A connector housing hangs under a steel lid and must float, so that it can line up with its counterpart. Two screws carry it. Design the screw.

- The lid is 1.5 mm thick, with a 9 mm hole for each screw.
- The housing must be free to move 1.5 mm in every direction under the lid, and 1.6 mm up and down.
- It has M4 threads in glass filled nylon, 11.5 mm deep.
- The screw is fitted from above with the 3 mm hexagon key that is used for the rest of the lid. However tight it is, the float must stay the same.
- Joining the connector presses the housing down with up to 150 N, shared by both screws.
- The unit stacked on top leaves a 15 mm opening round each screw, which moves with the housing.
- Dry indoor air. We use 48,000 a year.

The float must not depend on how far the screw is turned. So the screw has a shoulder that seats on the housing, and tightening it doesn't touch the lid.

The shoulder is 3.1 mm long: 1.5 mm for the lid and 1.6 mm of free height. Its diameter is 6 mm, which leaves (9 − 6)/2 = 1.5 mm each way in the lid's hole.

The head is 12 mm across. With the screw pushed fully to one side, it still just covers the far edge of the hole, as 9 + 2 × 1.5 = 12 mm. In the 15 mm opening above it has 1.5 mm all round when centred. It is 3 mm high, with a 3 mm hexagon recess 2 mm deep.

The M4 thread is 10 mm long, to spread the load in nylon. Each screw carries 75 N, or 75/8.8 mm² = 9 MPa, so soft steel is ample.

At 48,000 a year I have it cold headed, with a rolled thread and zinc plating.

The model, in CadQuery:

```python
"""Shoulder screw."""

import math

import cadquery as cq

T = 1.5
HEX_KEY = 3
SHOULDER_D = 6
SHOULDER_L = T + 1.6
SHOULDER_THREAD, SHOULDER_HEAD_D, SHOULDER_HEAD_H, SHOULDER_KEY_DEPTH = 10, 12, 3, 2


def shoulder_profile():
    """The shoulder screw above its thread."""
    return [(SHOULDER_D, -SHOULDER_L), (SHOULDER_D, 0), (SHOULDER_HEAD_D, 0), (SHOULDER_HEAD_D, SHOULDER_HEAD_H - 0.5), (SHOULDER_HEAD_D - 1, SHOULDER_HEAD_H), (0, SHOULDER_HEAD_H)]


def shank(d, length):
    return [(0, -length), (0.8 * d, -length), (d, 0.1 * d - length), (d, 0)]


profile = [(d, z - SHOULDER_L) for d, z in shank(4, SHOULDER_THREAD)] + shoulder_profile()

key = (
    cq.Workplane("XY", origin=(0, 0, SHOULDER_HEAD_H - SHOULDER_KEY_DEPTH))
    .polygon(6, HEX_KEY / math.cos(math.pi / 6))
    .extrude(SHOULDER_KEY_DEPTH)
)

screw = (
    cq.Workplane("XZ")
    .polyline([(d / 2, z) for d, z in profile])
    .close()
    .revolve(360, (0, 0), (0, 1))
    .cut(key)
)

result = screw
```
